- Front end of a 300 W motor: it joins the motor to a gearhead and holds the rotor's front bearing.
- z runs from the gearhead's end face into the motor.
- Gearhead: recess Ø95, 4 mm deep, and four M8 threads on Ø140, at 45° to the sides. An O-ring of Ø38 in the recess seals at z −3.5.
- Frame: a Ø119 tube with a Ø100 bore, starting at z 10, with four M4 threads on Ø108, also at 45°.
- Rotor: bearing 17 × 40 × 12 at z 7, seal 17 × 30 × 7 at z −3. The helical pinion pushes and pulls with 170 N, and this bearing alone must locate the rotor.
- The winding starts at z 16, with Ø62 free inside it. The rotor's end ring starts at z 25.
- The air gap is only 0.3 mm.
- 600 a year, for indoor machines.

With a 0.3 mm air gap, the bearing must sit true to the frame's bore. I turn the flange on both sides from 6061 flat bar and then mill it to a 120 mm square. Its spigot has 0.08 mm of play in the Ø100 bore, so it can shift the rotor by 0.04 mm at most.

The thrust reverses, so the bearing's outer ring is held both ways: by a shoulder in front and a circlip behind.

The bearing needs more depth than the 10 mm plate. A Ø52 hub carries the seat on to z 23, inside the winding with 5 mm to spare all round and 2 mm short of the rotor's ring. That way the bearing adds no length.

The M4 screws go in from the gearhead side, with their heads sunk 4.5 mm so that they stay out of the joint. The M8 holes lie in the square's corners, outside the Ø119 tube, so the finished motor can be bolted on from behind.

The part in build123d (millimetres):

```python
"""Motor flange."""

from build123d import *

F7 = 0.08  # under size: spigot in the motor frame
F8 = 0.1  # under size: large pilot in the gearhead
CLEAR = {3: 3.4, 4: 4.5, 5: 5.5, 6: 6.6, 8: 9, 10: 11}  # ISO 273
COUNTERBORE = {3: (6, 3.2), 4: (8, 4.5), 5: (9.5, 5.5), 6: (11, 6.5), 8: (15, 9)}  # across and deep, for ISO 4762 heads
MOTOR_BEARING = (17, 40, 12)  # ISO 15 6203
MOTOR_SEAL = (17, 30, 7)  # DIN 3760
FLANGE_CLIP = (42.5, 1.75, 3.9, 5.8, 6.5, 2.5)
CLIP_PLAY = 0.1
MOTOR, MOTOR_FLANGE, MOTOR_BOLT_CIRCLE = 120, 10, 140
SPIGOT = 3
SPIGOT_BORE = 94
MOTOR_PILOT = 95
MOTOR_PILOT_HEIGHT = 3.5
FRAME_SCREW_CIRCLE = 108
MOTOR_HUB_D = 52
MOTOR_BEARINGS_AT = (7, 131)
MOTOR_HUB_END = 23
MOTOR_SHOULDER_D = 34
SEAL_SHOULDER_D = 26
FLANGE_CLIP_AT = MOTOR_BEARINGS_AT[0] + MOTOR_BEARING[2]
STATOR_D = 100
UP = (Align.CENTER, Align.CENTER, Align.MIN)
DOWN = (Align.CENTER, Align.CENTER, Align.MAX)


def spaced(angles):
    """A list of angles, or a count of them evenly spaced from +x."""
    return [360 * k / angles for k in range(angles)] if isinstance(angles, int) else angles


def on_circle(d, angles, z=0, down=False):
    """Places on a hole circle."""
    return [Rot(0, 0, a) * Pos(d / 2, 0, z) * Rot(180 * down, 0, 0) for a in spaced(angles)]


def between(count):
    """Evenly spaced angles that straddle the x axis."""
    return [360 * (k + 0.5) / count for k in range(count)]


def half_section(*corners, zero=0):
    """Outline of a turned piece: (diameter, station), with a third size for a chamfer or, if negative, a radius."""
    with BuildSketch(Plane.XZ) as section:
        Polygon(*[(c[0] / 2, c[1] - zero) for c in corners], align=None)
        for d, z, size in [c for c in corners if len(c) == 3]:
            corner = section.vertices().sort_by_distance((d / 2, z - zero, 0))[0]
            if size > 0:
                chamfer(corner, size)
            else:
                fillet(corner, -size)
    return section.sketch


def groove(d, floor, start, width):
    """Corners of a groove, for a half section that runs toward higher stations."""
    return [(d, start), (floor, start), (floor, start + width), (d, start + width)]


def clip_groove(d, clip, start):
    return groove(d, clip[0], start, clip[1] + CLIP_PLAY)


def drill(places, d, depth):
    with Locations(*places):
        Cylinder(d / 2, depth, align=DOWN, mode=Mode.SUBTRACT)


def counterbore(places, screw, depth):
    drill(places, CLEAR[screw], depth)
    drill(places, *COUNTERBORE[screw])


bearing, spigot, seal_floor = MOTOR_BEARINGS_AT[0], MOTOR_FLANGE + SPIGOT, MOTOR_SEAL[2] - MOTOR_PILOT_HEIGHT + 0.5
with BuildPart() as flange:
    Box(MOTOR, MOTOR, MOTOR_FLANGE, align=UP)
    revolve(half_section(  # pilot, spigot and bearing hub
        (0, -MOTOR_PILOT_HEIGHT), (MOTOR_PILOT - F8, -MOTOR_PILOT_HEIGHT, 0.5), (MOTOR_PILOT - F8, 1), (STATOR_D - F7, 1),
        (STATOR_D - F7, spigot, 0.5), (SPIGOT_BORE, spigot), (SPIGOT_BORE, MOTOR_FLANGE), (MOTOR_HUB_D, MOTOR_FLANGE),
        (MOTOR_HUB_D, MOTOR_HUB_END, 1), (0, MOTOR_HUB_END)), Axis.Z)
    revolve(half_section(  # seal and bearing seats
        (0, -MOTOR_PILOT_HEIGHT), (MOTOR_SEAL[1] + 1, -MOTOR_PILOT_HEIGHT), (MOTOR_SEAL[1], 0.5 - MOTOR_PILOT_HEIGHT), (MOTOR_SEAL[1], seal_floor),
        (SEAL_SHOULDER_D, seal_floor), (SEAL_SHOULDER_D, bearing - 1), (MOTOR_SHOULDER_D, bearing - 1), (MOTOR_SHOULDER_D, bearing),
        (MOTOR_BEARING[1], bearing), *clip_groove(MOTOR_BEARING[1], FLANGE_CLIP, FLANGE_CLIP_AT), (MOTOR_BEARING[1], MOTOR_HUB_END - 0.5),
        (MOTOR_BEARING[1] + 1, MOTOR_HUB_END), (0, MOTOR_HUB_END)), Axis.Z, mode=Mode.SUBTRACT)
    drill(on_circle(MOTOR_BOLT_CIRCLE, between(4), MOTOR_FLANGE), CLEAR[8], MOTOR_FLANGE)
    counterbore(on_circle(FRAME_SCREW_CIRCLE, between(4), down=True), 4, MOTOR_FLANGE)

result = flange.part
```
